Fingers and dropped screws must be kept out of the pulley rooms at both ends of our three belt axes, so we need six covers a year, one pattern for all. The room opens downward in a flat face. From the inner end of that face it runs 54.5 mm out and is 24 mm wide; between 22.5 and 47.5 mm it widens to 35 mm. Its inner end is open too, 18 mm high under the axis body, and the belt runs through there, 6 mm inside the face. Higher up the belt returns through a second opening, 22 mm wide and 10 mm high, from a channel in the top of the axis body that is open upward. The robot stands in a guard whose door switch cuts the drives. M3 threads wait at 11 and 52 mm out, 16.5 mm either side of the centreline. The shorter head ends at 58 mm and is 64 mm wide. The pulley stays 3.3 mm inside the face. On the centreline, 8 mm below the face, a straight driver must pass to reach the belt's tension screw. There is no load beyond a hand's push. Dry laboratory air.

The driver's line is only 8 mm below the face, so the cover should be thin and flat. Sheet of 1.5 mm leaves 6.5 mm to that line, and its four screws keep it stiff enough for a hand. I take 5052 aluminium, laser-cut and anodised black; there is nothing to bend.

It is 48 mm wide, which laps the widest part of the room by 6.5 mm on each side. It ends at 58 mm, flush with the shorter head and 3.5 mm past the room, so one pattern fits both heads. The inner edge begins 0.5 mm from the end of the face, which makes the cover 57.5 mm long. Begun at 5 mm, it would leave the first 5 mm of the room open to fingers and screws, 24 mm wide; a slot of 0.5 mm lets neither in. It goes no closer, because the steel stops of the carriage's buffers stand on that end of the head and reach below the face. The holes are 3.4 mm for M3 and the corners have a 3 mm radius.

The belt's two openings remain, and a flat cover cannot shut them. Only the guard keeps fingers away there, so the axes must never be driven with its door switch bridged, and a screw dropped near the lower opening or into the channel must be found before they run.

The model, in build123d:

```python
"""Head cover."""

from build123d import *

IDLER_LENGTH = 58
HEAD_R = 3
COVER_START, COVER_W, COVER_T, COVER_SCREWS = 0.5, 48, 1.5, [(x, y) for x in (11, 52) for y in (-16.5, 16.5)]
CLEAR = {3: 3.4, 4: 4.5, 5: 5.5, 6: 6.6, 8: 9}

with BuildPart() as cover:
    with BuildSketch():
        with Locations((COVER_START, 0)):
            RectangleRounded(IDLER_LENGTH - COVER_START, COVER_W, HEAD_R, align=(Align.MIN, Align.CENTER))
        with Locations(*COVER_SCREWS):
            Circle(CLEAR[3] / 2, mode=Mode.SUBTRACT)
    extrude(amount=COVER_T)

result = cover.part
```
